This piece closes the foot of a round, painted steel console, between the drum's sheet wall (outer radius 554 mm, lower edge 103 mm above the floor) and a recessed plinth hoop (radii 485 to 510 mm, top at 53 mm). It is welded to a frame hoop of outer radius 552.5 mm that starts at 95 mm, and it carries the 7 kg plinth on six M5 screws at radius 497.5 mm, every 60° from 15°. Four levelling feet, 60 mm across and centred at x ±300, y ±265 mm, must pass down through it, and cooling air comes up the same way; 20 are made a year for indoor use.

The shape is a shallow round pan with its middle missing, so I spin it from a ring of 1.5 mm DC01. That needs only a form to spin over, which suits 20 a year, and the sheet welds and paints like the drum above.

It is 50 mm high, from 53 to 103 mm, with an outer radius of 554 mm to run flush into the drum. Its inside radius of 552.5 mm fits the frame hoop, which it overlaps by 8 mm for the weld.

A 45 mm corner leads the wall inward and leaves the underside flat up to radius 509 mm, so the plinth's screws sit on flat metal. The bore has a radius of 470 mm; the feet reach 430 mm, so they pass with 40 mm to spare. The six screw holes are 7 mm for M5, drilled after spinning, and their play takes up the plinth's rolling error.

The model, in FreeCAD:

```python
"""Skirt."""

import math

import FreeCAD as App
import Part
from FreeCAD import Vector

DRUM_R, SKIN_T, SKIRT_R, SKIRT_H, SKIRT_BORE_R = 554, 1.5, 45, 50, 470
PLINTH_R = 510
PLINTH_W = 25
PLINTH_MID_R = PLINTH_R - PLINTH_W / 2


def polar(r, angle, at=(0, 0)):
    return at[0] + r * math.cos(math.radians(angle)), at[1] + r * math.sin(math.radians(angle))


def circle_of(r, count, start=0, at=(0, 0)):
    return [polar(r, start + 360 * k / count, at) for k in range(count)]


def rounds(points, d, start=-1300, end=1300):
    """Upright cylinders of diameter d at the points, from start to end in z."""
    return [Part.makeCylinder(d / 2, end - start, Vector(x, y, start)) for x, y in points]


def plinth_screws():
    return circle_of(PLINTH_MID_R, 6, 15)


def round_bottomed(r, height, corner, z):
    """A cylinder standing on z with its bottom edge rounded."""
    s = Part.makeCylinder(r, height, Vector(0, 0, z))
    bottom = min(s.Edges, key=lambda e: e.CenterOfMass.z)
    return s.makeFillet(corner, [bottom])


def spun_pan(r, height, corner, t, bore_r=0):
    """A pan whose floor's inside lies on z = 0; sizes are outside."""
    p = round_bottomed(r, height, corner, -t)
    p = p.cut(round_bottomed(r - t, height, corner - t, 0))
    if bore_r:
        p = p.cut(rounds([(0, 0)], 2 * bore_r))
    return p


result = spun_pan(DRUM_R, SKIRT_H, SKIRT_R, SKIN_T, SKIRT_BORE_R)
result = result.cut(rounds(plinth_screws(), 7))

Part.show(result)
```
